- Holds down one end of four plastic housings lying side by side in a fixture; separate latches hold the other ends.
- Datum: fixture's top face, its edge, and the middle of its length.
- Housings: ends 12 in from the edge, at ±41 and ±123 along it, each 60 wide. Each end has a lip 5 long whose top lies 0.4 below the fixture's face; behind the lip a wall rises.
- Fixture: 335 long; M4 threads 6 in from the edge, at 0 and ±158.
- Load: a suction nozzle leaving a screw lifts one housing with about 2 N.
- 600 a year.

One straight bar over all four lips is quicker to load than four clips: the operator tucks each housing under it. It is 16 × 4 mm flat bar in 6061, sawn to 325 mm and drilled in a jig.

With its back on the fixture's edge, 16 mm of width covers the 12 mm rim and 4 mm of each lip, and stops 1 mm short of the housing's wall. The 0.4 mm above the lip lets a housing slide in without being squeezed.

The three holes lie 2 mm off the bar's middle, over the middle of the rim. Between them the span is 158 mm, and 2 N at its centre bends the bar by 2 × 158³ / (48 × 69,000 × 85) = 0.03 mm.

The part in build123d (millimetres):

```python
"""Fixture bar. x = 0 is the bar's middle, and the fixture's edge lies at x = -8; z = 0 is the fixture's top face."""

import math
from functools import cache
from typing import NamedTuple
from build123d import *

DOWN = (0, 0, -1)
PITCH = {3: 0.5, 4: 0.7, 5: 0.8, 6: 1, 8: 1.25}
CLEARANCE = {3: 3.4, 4: 4.5, 5: 5.5, 6: 6.6, 8: 9}
COUNTERBORE = {3: (6, 3.5), 4: (8, 4.5), 5: (9.5, 5.5)}
LEAD_IN = 0.3
BAR_W, BAR_L, BAR_T, BAR_SCREWS_Y = 16, 325, 4, (-158, 0, 158)
BAR_SCREW_X = -2


class Bore(NamedTuple):
    """A drilled hole: plain, tap or ream. sink is a counterbore's diameter and depth."""

    kind: str
    at: tuple
    along: tuple
    d: float
    depth: float
    blind: bool = False
    sink: tuple = (0, 0)
    fine: float = 0

    @property
    def pitch(self):
        return self.fine or PITCH.get(self.d, 0)

    @property
    def pilot(self):
        """Diameter and depth of the drill that goes first."""
        if self.kind == "tap":
            return round(self.d - self.pitch + 0.01, 1), self.depth + 3 * self.pitch * self.blind
        if self.kind == "ream":
            return round(self.d - 0.2, 1), self.depth + 0.2 * self.blind
        return self.d, self.depth


def clear(size, along, depth, points, sunk=False):
    """sunk is True for the usual counterbore, or its depth."""
    sink = COUNTERBORE[size] if sunk is True else (COUNTERBORE[size][0], sunk) if sunk else (0, 0)
    return [Bore("plain", p, along, CLEARANCE[size], depth, False, sink) for p in points]


def facing(at, way):
    return Location(Plane(origin=at, z_dir=way))


@cache
def revolved(*outline):
    """A round body about z, from its half outline (r, z)."""
    with BuildPart() as body:
        with BuildSketch(Plane.XZ):
            Polygon(*outline, align=None)
        revolve(axis=Axis.Z)
    return body.part


def hollow(bore):
    """The room that a bore takes, from its mouth at z = 0 downward."""
    r, (pilot_d, pilot_depth) = bore.d / 2, bore.pilot
    if bore.sink[0]:
        mouth = [(bore.sink[0] / 2, 0), (bore.sink[0] / 2, -bore.sink[1]), (r, -bore.sink[1])]
    else:
        mouth = [(r, 0)] if bore.kind == "plain" else [(r + LEAD_IN, 0), (r, -LEAD_IN)]
    point = pilot_d / 2 / math.tan(math.radians(59))
    floor = [(pilot_d / 2, -bore.depth), (pilot_d / 2, -pilot_depth), (0, -pilot_depth - point)] if bore.blind else [(0, -bore.depth)]
    return revolved((0, 0), *mouth, (r, -bore.depth), *floor)


def drill(*patterns):
    add([facing(b.at, -Vector(b.along)) * hollow(b) for bores in patterns for b in bores], mode=Mode.SUBTRACT)


def block(x0, x1, y0, y1, z0, z1, mode=Mode.ADD):
    with Locations(((x0 + x1) / 2, (y0 + y1) / 2, (z0 + z1) / 2)):
        Box(abs(x1 - x0), abs(y1 - y0), abs(z1 - z0), mode=mode)


BAR_BORES = clear(4, DOWN, BAR_T, [(BAR_SCREW_X, y, BAR_T) for y in BAR_SCREWS_Y])


@cache
def make_fixture_bar():
    with BuildPart() as bar:
        block(-BAR_W / 2, BAR_W / 2, -BAR_L / 2, BAR_L / 2, 0, BAR_T)
        drill(BAR_BORES)
    return bar.part


result = make_fixture_bar()
```
